A 7 mm tube slides vertically through a 7.2 mm hole in a syringe tool's plate and carries a needle guide at its lower end. Something on the tube must stop it from falling through. With the guide hanging, the tube ends 12 mm above the plate's top face, which is the datum. A rod head 8 mm across rests on that end and is pressed down with up to 10 N. When the robot picks up the tool, this end passes into a slot 12 mm wide. The stop lands on the plate at every stroke, near solvents. The maker needs 1200 a year.

The slot is 12 mm wide and the hole 7.2 mm, so the outside diameter has to lie between them. At 11 mm it clears the slot by 0.5 mm a side and overlaps the plate by 1.9 mm all round. That gives 54 mm² of contact, or 0.2 MPa at 10 N.

It is a plain ring, turned and reamed in 303 stainless steel, which resists solvents and repeated landing. The 7.04 mm bore leaves 0.04 mm for retaining compound, so the thin tube needs no thread or cross hole. At 12 mm the ring is as long as the tube stands proud. The bond covers π × 7 × 12 = 264 mm², and the top lies level with the tube's end, where it helps to support the rod head.

A 1 mm chamfer at the top leads the ring into the slot.

CAD program (OpenSCAD, mm):

```openscad
// Sleeve collar.

$fn = 96;

GLUE_PLAY = 0.04;
SLEEVE_D = 7;
SLEEVE_TOP = 12;

bore = (SLEEVE_D + GLUE_PLAY) / 2;

rotate_extrude()
    polygon([
        [bore, 0],
        [5.5, 0],
        [5.5, SLEEVE_TOP - 1],
        [4.5, SLEEVE_TOP],
        [bore, SLEEVE_TOP]
    ]);
```
